To measure a wrist joint's true angle, a magnetic ring, 21 mm in the bore, 28 mm outside and 1.5 mm thick, must sit on the end of the joint's cable tube, 0.4 mm below two read heads, and come off again whenever the joint is opened. Heights are from a shoulder on the tube, 15 mm across: above it the tube has an M14 × 0.5 thread and ends at 4.3 mm; a 14 × 16 mm shim, 1 mm thick and swapped to set the gap, lies on the shoulder; the heads' undersides are at 2.4 mm, between radii 10 and 15 mm, and the circuit board is at 4 mm. The motor shaft and its nut turn fast below, with a floor at −1 mm and a wall at radius 15 mm, and 3,000 carriers are needed a year.

The carrier screws onto the tube's own thread, so it comes off without breaking the ring's glue. It is turned from 6061-T6, which does not disturb the magnetic field.

Only 4 mm of height is used, from −0.5 to 3.5 mm, which leaves 0.5 mm to the spinning parts below and 0.5 mm to the board. The ring lies on a flange 28 mm across and 1 mm thick, round a 20.94 mm pilot with 0.06 mm for glue. Its top comes to 2.0 mm, 0.4 mm under the heads.

A recess, 16.2 mm across, keeps the shim central and lets the carrier bear on it, so a different shim moves the ring up or down. The thread is 2.5 mm long, and there is next to no load on it.

The neck is 19 mm across, just inside the heads, with two flats 17 mm apart for a thin spanner.

The model, in build123d:

```python
"""Small encoder carrier. The tube's shoulder, from which the brief counts heights, is at z = 28 here; up is the same."""

import math
from types import SimpleNamespace
from build123d import *

BOND = 0.06  # glue gap on the diameter
LEAD = 0.5  # lead-in chamfer
SEAM_PIN = (3, 8)
LIP_LAP = 1.5


def seam(d, screw, count, lead, length, turns=False):
    """Where two modules meet: a sleeve over a pilot, and a ring of radial screws under a rubber band. At a joint the band's lip lies beyond the screws."""
    heads = {4: 9.2, 3: 7}[screw]
    band_w = heads + LIP_LAP
    band_t, sleeve_t, screw_l = {4: (2.5, 4, 12), 3: (2, 3, 8)}[screw]
    return SimpleNamespace(d=d, screw=screw, screw_l=screw_l, count=count, lead=lead, band_w=band_w, sleeve_t=sleeve_t, turns=turns,
                           r=d / 2, floor_r=d / 2 - band_t, bore_r=d / 2 - band_t - sleeve_t,
                           screw_z=lead + (heads if turns else band_w) / 2, length=length)


PLATE_T = 7
PLATE_SPIGOT = 2
STATOR_WALL = 3  # the sleeve round a stator
DIAMOND_HEAD = 1
WAVE_H = 1
BOARD_T = 1.6
BOARD_PILLAR = 15
ANCHOR_R = 5
WHEEL_LIFT, WHEEL_T = 2, 1.5  # brake wheel
LINING_T = 0.5
FRICTION_T = 0.8
SHIM_T = 0.2
HUB_T = 5.5
CODE_T = 1.5
GAP_SHIM_T = 1
SEAL_LEAD = 20


class Joint:
    """Sizes of one joint size. z runs from the output toward the cap; the side port crosses at z = 0 and points along +x."""

    def __init__(j, name):
        def pick(large, small):
            return large if name == "Large" else small

        j.name = name
        j.r = pick(59, 43)
        j.face = pick(80, 59)  # to the next link
        j.crown = pick(75, 60)
        j.rim = pick((2, 62), (7, 46))  # the trim's lower edge, opposite the port and over it
        j.skirt = pick((18, 65), (17, 49))  # its upper edge
        j.crown_round = pick(6, 5)
        j.bank_r, j.bank_h, j.badge_r = pick(((41.5, 45), 2, 38.5), ((28.5, 31.5), 1.5, 26.5))  # the crown's dish, and the disc that stands in it
        j.pillar_r = pick(50, 35)
        j.pillar_angles = pick((45, 135, 225, 315), (60, 180, 300))
        # At the loosest fit the seam holds 270 or 75 N m by friction: more than the brake lets through.
        j.seam = seam(2 * j.r, pick(4, 3), pick(16, 12), pick(5, 3), pick(15.5, 12.5), turns=True)
        j.mouth = j.seam.lead + j.seam.band_w - LIP_LAP - j.face
        j.labyrinth_z = j.seam.length + 0.8 - j.face

        # Walls and output flange
        j.wall = pick(4, 3)
        j.inner_r = j.r - j.wall
        j.cap_t = pick(2.4, 2)
        j.flange_z, j.dish_z, j.output_z = pick((-76, -70, -65), (-57, -52, -48))
        j.dish_r = pick(31, 22)
        j.pilot_r, j.pilot_h = pick((16, 10), (11, 8))
        j.output_screw, j.output_circle, j.output_pin = pick(((6, 16), 24, (5, 12)), ((4, 10), 17, SEAM_PIN))
        j.pin_head_d, j.pin_head_h = j.output_pin[0] + DIAMOND_HEAD, j.dish_z + j.output_pin[1] - j.output_z
        j.tube_seal = pick((25, 38, 7), (17, 28, 5))
        j.tube_r = j.tube_seal[0] / 2
        j.stem_r, j.tube_bore_r, j.tube_thread = pick((11, 8.5, 20), (7.5, 6, 14))
        j.flange_ring, j.gear_ring = pick(((35, 1.5), (75, 1.5)), ((25, 1), (55, 1.5)))  # O-rings that shut the grease in: bore, cord

        # Strain wave gear with its crossed roller bearing
        j.gear_size = pick("25, high torque", "17")
        j.gear_r, j.gear_z = pick((53.5, -25), (39, -18))
        j.spline_t, j.lug_t = pick((10, 6), (7, 3))
        j.spline_pilot_r, j.spline_pilot_h = pick((35, 3), (25, 2.5))
        j.cup_r = pick(31, 21.3)
        j.race_r, j.race_w, j.race_outer_r = pick((34, 15, 43), (24, 11, 31.5))
        j.output_seal = (2 * j.race_r, 2 * j.race_r + 8, 3)
        j.gear_screw, j.gear_circle = pick(((4, 25), 48), ((3, 16), 35.5))
        j.wave_screw, j.wave_circle = pick(((3, 10), 14.5), ((2.5, 8), 10.25))
        j.tube_seal_top = j.gear_z - j.spline_t - j.wave_screw[0] - 0.5
        j.track_top = j.tube_seal_top - (j.tube_r - j.stem_r) / math.tan(math.radians(SEAL_LEAD))

        # Motor, shaft and bearings
        j.bulkhead_t = pick(9, 6)
        j.front_bearing = pick((35, 47, 7), (25, 32, 4))
        j.rear_bearing = pick((30, 42, 7), (20, 32, 7))
        j.shaft_seal = pick((35, 42, 4), (25, 32, 4))
        j.seal_z = j.gear_z + j.spline_pilot_h
        j.spring_z = j.seal_z + j.shaft_seal[2] + pick(1.5, 1)
        j.front_z = j.spring_z + WAVE_H
        j.hub_z = j.front_z + j.front_bearing[2]
        j.shaft_z, j.shaft_bore_r = pick((-29, 11.5), (-21, 8))
        j.shoulder_r, j.rotor_bore_r, j.rotor_r = pick((20, 18.5, 31), (14, 12, 21.5))
        j.stator_r, j.stack_z, j.stack_h, j.coil_h = pick((42.5, -7.5, 17.5, 3.5), (30, -4.5, 10, 2))
        j.coil_r, j.slots, j.poles = pick((32.5, 24, 20), (23, 18, 16))
        j.hub_r = pick(27, 18.5)
        j.sleeve_r = j.stator_r + STATOR_WALL
        j.deck = pick(23, 17)  # top of the rear plate
        j.sleeve_z = j.deck - PLATE_T
        j.rear_z = j.sleeve_z - PLATE_SPIGOT
        # The rear bearing is held both ways and takes the wave generator's thrust; the front one floats on a light spring.
        j.clip_d, j.clip_t = pick((44.5, 1.75), (33.7, 1.2))  # groove to DIN 472
        j.preload_spring, j.preload_n = pick(((41, 46.5, 0.45), 40), ((28, 31.5, 0.25), 14))
        j.plate_r, j.plate_flat, j.board_flat = j.inner_r - 1, pick(45, 34), pick(44, 31.5)
        j.plate_screw, j.plate_circle, j.boss_r = pick(((4, 16), 46.5, 4.5), ((3, 16), 34.5, 4))
        j.lead_r, j.lead_angle = pick((38.5, 200), (28.5, 225))

        # Brake, encoders and board
        j.pin_r, j.pin_angle = pick((37, 90), (28, 105))
        j.spokes, j.spoke_root = pick((6, 12), (4, 11))  # at full speed the pin rises past the wheel's edge between two spokes
        # The wheel lies between two linings and slips at 2.2 or 0.7 N m: twice the heaviest load, and two thirds of what the gear bears for a moment.
        j.journal_r, j.friction_r = pick((17.45, 26), (12.45, 17.5))
        j.clutch_spring, j.clutch_n, j.shim = pick(((36, 45, 0.5), 126, (35, 45)), ((25.5, 32.5, 0.3), 60, (25, 35)))
        j.motor_code = pick((21, 26), (16, 20))
        j.output_code, j.carrier_flats = pick(((13.5, 17), 23), ((10.5, 14), 17))
        j.wheel_z = j.deck + WHEEL_LIFT
        j.friction_z = j.wheel_z + WHEEL_T + LINING_T
        j.flats_z = j.friction_z - 0.3
        j.nut_z = j.friction_z + (FRICTION_T + WAVE_H + SHIM_T)
        j.code_z = j.nut_z + HUB_T
        j.shaft_top = j.code_z - 1.5
        j.board_z = j.deck + BOARD_PILLAR
        j.board_top = j.board_z + BOARD_T
        j.carrier_z, j.carrier_top = j.shaft_top + 0.5, j.board_z - 0.5
        j.stem_top = j.shaft_top + 1
        j.thread_z = j.stem_top + GAP_SHIM_T
        j.gap_shim = (j.tube_thread, j.tube_thread + 2, GAP_SHIM_T)
        j.tube_top, j.board_hole_r = j.board_z + 0.3, j.tube_thread / 2 + 1  # the tube ends inside the board's hole, with 1.3 to spare along its axis
        j.anchor_l = j.board_hole_r + 4 - ANCHOR_R
        j.anchor_legs = [(j.anchor_l - 1.2, y) for y in (1.6, -1.6)]
        j.tie_h = pick(9, 3.7)
        j.cap_pillar = pick(25, 20)
        j.pad_z = j.board_top + j.cap_pillar

        # The air gaps are 62 across and 17.5 long, or 43 and 10: the motors' torques ask under 16 kPa there, which a shut housing can cool.
        # At 80 % efficiency the motors give 128 and 36 N m without end; the large gear, a high-torque type, bears 140.
        j.motor_nm, j.rated_nm, j.peak_nm, j.speed = pick((1.6, 125, 157, 180), (0.45, 36, 54, 225))
        j.grams = pick(dict(stator=455, rotor=195, inner=300, outer=570, spline=440, cup=70, wave=170),
                       dict(stator=130, rotor=68, inner=110, outer=220, spline=170, cup=30, wave=65))


SMALL = Joint("Small")


def half_section(*corners):
    """A sketch through corners (r, z). A third number chamfers its corner, or rounds it if it is negative."""
    with BuildSketch() as sketch:
        Polygon(*[c[:2] for c in corners], align=None)
        for r, z, size in (c for c in corners if len(c) == 3):
            corner = sketch.vertices().sort_by_distance((r, z, 0))[0]
            if size > 0:
                chamfer(corner, size)
            else:
                fillet(corner, -size)
    return Plane.XZ * sketch.sketch


def revolved(*corners, on=Plane.XY, mode=Mode.ADD):
    revolve(on * half_section(*corners), Axis(on.origin, on.z_dir), mode=mode)


def flats(half, z):
    """Two flats, from z upward."""
    with Locations((half + 5, 0, z), (-half - 5, 0, z)):
        Box(10, 40, 10, align=(Align.CENTER, Align.CENTER, Align.MIN), mode=Mode.SUBTRACT)


j = SMALL

r, pilot, neck, top = j.tube_thread / 2, j.output_code[0] - BOND / 2, j.carrier_flats / 2 + 1, j.code_z + CODE_T
recess = j.gap_shim[1] / 2 + 0.1
with BuildPart() as part:
    revolved((recess, j.carrier_z, LEAD), (j.output_code[1], j.carrier_z, 0.2), (j.output_code[1], j.code_z), (pilot, j.code_z), (pilot, top, 0.3),
             (neck, top), (neck, j.carrier_top, 0.3), (r, j.carrier_top), (r, j.thread_z), (recess, j.thread_z))
    flats(j.carrier_flats / 2, top)

result = part.part
```
